This part lies on the earthed floor of a bus duct, under two bare contact areas at 600 V. It insulates the floor there, and it stops two copper bars from sliding lengthwise while their joint is slack. Once the joint is clamped it must leave the bars free to grow by 0.2 mm.

Origin: on the floor, on the duct's centreline, level with the middle of the contacts.

- The two bars are 6 thick, at x -24 and 8, with their lower edges at z 13.5. Each has a notch there, 16 long and 2.5 deep, centred at y 0. Two more bars pass at x -8 and 24, sleeved, with undersides at z 13.1.
- The floor is 1.5 thick, with 4 mm holes at (-24, 0) and (8, 0).
- Walls stand at x ±40. Insulating frames stand at y -30.5 and y 24.

The load is a fitter's push on the bars. It gets as hot as 95 °C. 4,000 a year.

Insulation and a stop in one piece call for a moulding; glass-filled, flame-retardant PBT stands the 95 °C.

A tray 62 x 53.5 and 2.5 thick covers the floor from x -38 to 24 between the two frames, with 0.5 left at each. Two keys rise from it at the bars' places, 3.5 x 14 at the root and 15.7 high. They enter the notches by 2.2 and stay 0.3 below their ends, so they never carry a bar. With 1 degree of draft a key is about 13.5 long at the notch. That leaves 1.2 each way, six times the growth.

Fillets of 1.2 stiffen the keys' roots. Below each key a 3.7 peg, 1.4 long, takes the push straight into the floor and stays within its thickness. The bars above trap the anchor, so it needs no fastener.

The part in build123d (millimetres):

```python
"""Bar anchor. It covers the earthed floor under two bare contacts. Its two keys stop the bars while the joint is slack; once that is
clamped, the joint before locates them and the keys stand free. The origin lies on the floor, 30 further along y than the contacts' middle, so the keys stand at y = -30."""

from build123d import *

SHEET = 1.5
FOOT_Z = 8  # it cancels out in SEAT_H
BAR_H = 40
PITCH = 16
BAR_XS = [(pole - 1.5) * PITCH for pole in range(4)]  # L1, L2, L3, N
BAR_Z = FOOT_Z + 38
FILM = 0.4  # two layers of polyester
FLOOR_Z = FOOT_Z + 2 * SHEET  # underside of the floor
CASING_FLOOR = FLOOR_Z + SHEET
DRAFT = 1
WALL = 2.5
ROOT_R = 1.2
SEAT_H = BAR_Z - BAR_H / 2 - FILM - CASING_FLOOR
PEG_D = 3.7
PEG_H = 1.4
ROW_Y = 30  # from the contacts' middle to the origin
SUPPORT_PITCH = 66.5
ROW_L = 2 * ROW_Y
BAY_Y = (-ROW_L, ROW_L - SUPPORT_PITCH)  # the tray's ends, 0.5 short of the frames
ANCHOR_X = (-38, 24)
KEY_T, KEY_L, KEY_H = 3.5, 14, 2.2  # KEY_H is what enters the notch


def patch(plane, us, vs, radius=0):
    """A rectangle between two values on each axis of the plane."""
    with BuildSketch(plane) as sketch:
        with Locations((sum(us) / 2, sum(vs) / 2)):
            Rectangle(abs(us[1] - us[0]), abs(vs[1] - vs[0]))
        if radius:
            fillet(sketch.vertices(), radius)
    return sketch.sketch


def circles(plane, places, diameter):
    with BuildSketch(plane) as sketch:
        with Locations(*places):
            Circle(diameter / 2)
    return sketch.sketch


def about(middle, size):
    return middle - size / 2, middle + size / 2


def inside_corners(builder):
    return builder.part.edges().filter_by(lambda edge: edge.is_interior)


keys = [(x, -ROW_Y) for x in BAR_XS[::2]]
with BuildPart() as anchor:
    extrude(patch(Plane.XY, ANCHOR_X, BAY_Y, WALL), WALL, taper=DRAFT)
    for x, y in keys:
        extrude(patch(Plane.XY, about(x, KEY_T), about(y, KEY_L)), SEAT_H + FILM + KEY_H, taper=DRAFT)
    fillet(inside_corners(anchor), ROOT_R)
    extrude(circles(Plane.XY, keys, PEG_D), -PEG_H)

result = anchor.part
```
